At each hip, knee and ankle of a walking robot, a 5 mm ABS cheek holds one end of the joint's shaft. Design the part that backs this cheek and keeps the shaft from turning. Measure from the joint axis, down the link.

- Shaft: 8 mm, ending in a step 6.4 mm across and 1.4 mm long that starts at the cheek's outer face. An M4 screw with a 9 mm washer goes into its end.
- Cheek: a 44 mm disc with an 8 mm bore for the shaft, and a tongue that runs down to 58.5 mm. The disc has 2 mm holes: twelve evenly spaced on a 36 mm circle, one of them straight down the link, and two more 6.5 mm to either side of the axis.
- Tongue fixings: four M2.5 screws on a 6 mm square centred at 50 mm, and 2 mm dowels at 44 and 56 mm.
- A channel, 13 mm wide inside, covers the tongue from 39.5 mm on.

The shaft can press along the link with 1,300 N. We need 12 a year, for dry indoor use.

The shaft must be gripped endways, so this is a flat strap 1.5 mm thick with a 6.5 mm bore. The step is 1.4 mm long, so the washer bears on the strap and pulls it against the shaft's shoulder before it touches the shaft.

The strap follows the cheek: a head 24 mm wide round the axis, a neck, and a tongue 12.8 mm wide that fits inside the 13 mm channel. The tongue shares the cheek's four screws and two dowels.

Its weakest section is across two 2.9 mm screw holes: (12.8 − 5.8) × 1.5 = 10.5 mm². If the strap took all 1,300 N, that would be 124 MPa, which 7075-T6 carries easily and ABS would not.

Laser cutting gives the outline without tools. The dowel holes are reamed, because they locate the strap. The bore is reamed too, so that the step can bear on it evenly, but it has 0.1 mm of play: the cheek's own bore locates the shaft. Tumbling takes off the burrs. Eight small 2 mm holes stand in the head, over those of the cheek that it covers.

CAD program (CadQuery, mm):

```python
"""Inner strap. Z is the joint axis, and -Y points down the link; Z = 0 lies on the cheek."""

import math
import cadquery as cq

CLEAR = {2: 2.4, 2.5: 2.9, 3: 3.4, 4: 4.5}
GROUP = 6                       # side of the square on which four screws stand
DOWEL_D = 2
DOWEL_AT = 6
STEP_D = 6.5
DISC_R, RING_R, RING_HOLES = 22, 18, 12
NECK_W = 14
TONGUE_W, TONGUE_FROM = 12.8, 36
STRAP_T, STRAP_W, STRAP_HOLES_X = 1.5, 24, 6.5
BLOCK_H = 17
BLOCK_R = 50
BLOCK_FAR = BLOCK_R + BLOCK_H / 2
CHANNEL_FROM = 39.5
SMALL_HOLE = 2


def square(x=0, y=0, side=GROUP):
    return [(x + i * side / 2, y + k * side / 2) for i in (-1, 1) for k in (-1, 1)]


def dowels(y=0):
    return [(0, y + s * DOWEL_AT) for s in (-1, 1)]


def polar(r, angle, x=0, y=0):
    return x + r * math.cos(math.radians(angle)), y + r * math.sin(math.radians(angle))


def ring(r, x=0, y=0):
    return [polar(r, k * 360 / RING_HOLES, x, y) for k in range(RING_HOLES)]


def cheek_strap(bore):
    end_r = DISC_R - 0.5
    shoulder_y = math.sqrt(end_r**2 - (STRAP_W / 2) ** 2)
    # the right half of the outline below the round end: (width, y), rising
    corners = [
        (TONGUE_W, -BLOCK_FAR),
        (TONGUE_W, -CHANNEL_FROM),
        (NECK_W, -TONGUE_FROM),
        (NECK_W + 2, -DISC_R - 4),
        (STRAP_W, -RING_R),
    ]
    right = [(w / 2, y) for w, y in corners]
    left = [(-x, y) for x, y in right]

    strap = (
        cq.Workplane("XY")
        .moveTo(-STRAP_W / 2, shoulder_y)
        .threePointArc((0, end_r), (STRAP_W / 2, shoulder_y))
        .polyline(right[::-1] + left, includeCurrent=True)
        .close()
        .extrude(STRAP_T)
        .edges("|Z")
        .filter(lambda e: e.Center().y > -TONGUE_FROM + 1)
        .fillet(4)
    )

    small_holes = [p for p in ring(RING_R) if abs(p[0]) < STRAP_W / 2]
    small_holes += [(s * STRAP_HOLES_X, 0) for s in (-1, 1)]
    return (
        strap.faces(">Z")
        .workplane(origin=(0, 0, STRAP_T))
        .pushPoints(small_holes)
        .hole(SMALL_HOLE)
        .pushPoints(square(0, -BLOCK_R))
        .hole(CLEAR[2.5])
        .pushPoints(dowels(-BLOCK_R))
        .hole(DOWEL_D)
        .pushPoints([(0, 0)])
        .hole(bore)
    )


result = cheek_strap(STEP_D)
```
